One shaft drives both axles of a small crawler through two worms. Positions are from the shaft's middle, front negative.

- End ball bearings, 10 mm bore and 6 mm wide, fill 105 to 111 mm at both ends. Only their fit on the shaft keeps them there.
- A double-row bearing, 10 mm bore, from -46 to -32 mm, takes all the thrust.
- Five hubs with 10.04 mm bores each have a 3 mm cross hole: worms at -99 and 99, thrust collars at -50.5 and -28, a gear at 42.5.
- The worms mesh at -84 and 84.
- Worst load, at a stall: 3.4 N m from the gear; at one worm 1,960 N along the shaft, 9.5 mm off its axis, and 800 N across it.
- Room: 115 mm each way from the middle.
- In grease. 200 a year.

Every hub and bearing has a 10 mm bore, so I make the shaft one plain diameter, 223 mm long. It can then be ground from end to end in one pass, and everything goes on from the ends. Shoulders would take the thrust directly, but they would need a thicker bar and block the way for the hubs. Pinned collars do that job.

The diameter is ground to 10.001 to 10.007 mm. That is always tight in the end bearings, which nothing else holds, and still slides through the hubs.

Five 3 mm cross holes take the pins. At a stall, a worm's pin carries 1,960 N of thrust plus the torque, about 2.1 kN over two shear planes. A jam bends the shaft most at the rear worm: (800 x 24 + 1,960 x 9.5) x 123 / 147 = 32 N m, or 320 MPa. The gear's cross hole sees more: 32 x 81.5 / 123 = 21 N m, on a section modulus that the hole cuts from 98 to about 48 mm³ when it lies in the plane of bending, so about 435 MPa. C45 yields at about 340, some 95 MPa too little, and a jam could bend it for good. So I make the shaft of 42CrMo4 bar, bought quenched and tempered to yield at 700 MPa or more, 1.6 times that bending stress. A jam must still be tried.

The model, in build123d:

```python
"""Worm shaft, of 42CrMo4 quenched and tempered to yield at 700 MPa or more."""

from math import hypot
from build123d import *

WHEELBASE = 168
AXLE_Y = WHEELBASE / 2
WORM_D = 19
WORM_L = 22
WORM_HUB = 8
MOTOR_Y = 2
THIRD_GEAR_SPAN = (33, 40.5)
WORM_SHAFT_D = 10
THIRD_HUB = 8
WORM_SHAFT_SEAT = WORM_SHAFT_D + 0.004
SUPPORT_Y = AXLE_Y + WORM_L / 2 + WORM_HUB
SUPPORT_T = 10
SUPPORT_BEARING = (22, 6)
THRUST_Y = 32
THRUST_BEARING = (30, 14)
THRUST_COLLAR_L = 8
THRUST_SHIM_T = 0.5
THRUST_SEAT = (THRUST_BEARING[0], THRUST_BEARING[1] + THRUST_SHIM_T)
THRUST_COLLAR_YS = (THRUST_Y - THRUST_COLLAR_L, THRUST_Y + THRUST_SEAT[1])
WORM_BEARING_Y = SUPPORT_Y + (SUPPORT_T - SUPPORT_BEARING[1]) / 2
WORM_SHAFT_L = 2 * (WORM_BEARING_Y + SUPPORT_BEARING[1] + 0.5)
WORM_PIN_Y = SUPPORT_Y - WORM_HUB / 2
THIRD_PIN_Y = MOTOR_Y - THIRD_GEAR_SPAN[1] - THIRD_HUB / 2
CUT = Mode.SUBTRACT


def corners(*points):
    """A turned outline from (diameter, z) corners; a third number breaks that corner."""
    out = []
    for k, (d, z, *edge) in enumerate(points):
        if not edge:
            out.append((d, z))
            continue
        for other in (points[k - 1], points[k + 1]):
            run = hypot((other[0] - d) / 2, other[1] - z)
            out.append((d + (other[0] - d) * edge[0] / run, z + (other[1] - z) * edge[0] / run))
    return out


def half_section(*outlines):
    """The sketch to revolve about Z."""
    points = [(d / 2, z) for outline in outlines for d, z in outline]
    points = [p for k, p in enumerate(points) if p != points[k - 1]]
    return Plane.XZ * Face(Wire.make_polygon(points))


WORM_SHAFT = corners((0, -WORM_SHAFT_L / 2), (WORM_SHAFT_SEAT, -WORM_SHAFT_L / 2, 0.6), (WORM_SHAFT_SEAT, WORM_SHAFT_L / 2, 0.6), (0, WORM_SHAFT_L / 2))
WORM_SHAFT_PINS = (-WORM_PIN_Y, -THIRD_PIN_Y, WORM_PIN_Y, *(-y - THRUST_COLLAR_L / 2 for y in THRUST_COLLAR_YS))  # z runs rearward

with BuildPart() as part:
    revolve(half_section(WORM_SHAFT))
    with Locations(*[(0, 0, z) for z in WORM_SHAFT_PINS]):
        Cylinder(3 / 2, WORM_D, rotation=(0, 90, 0), mode=CUT)

result = part.part
```
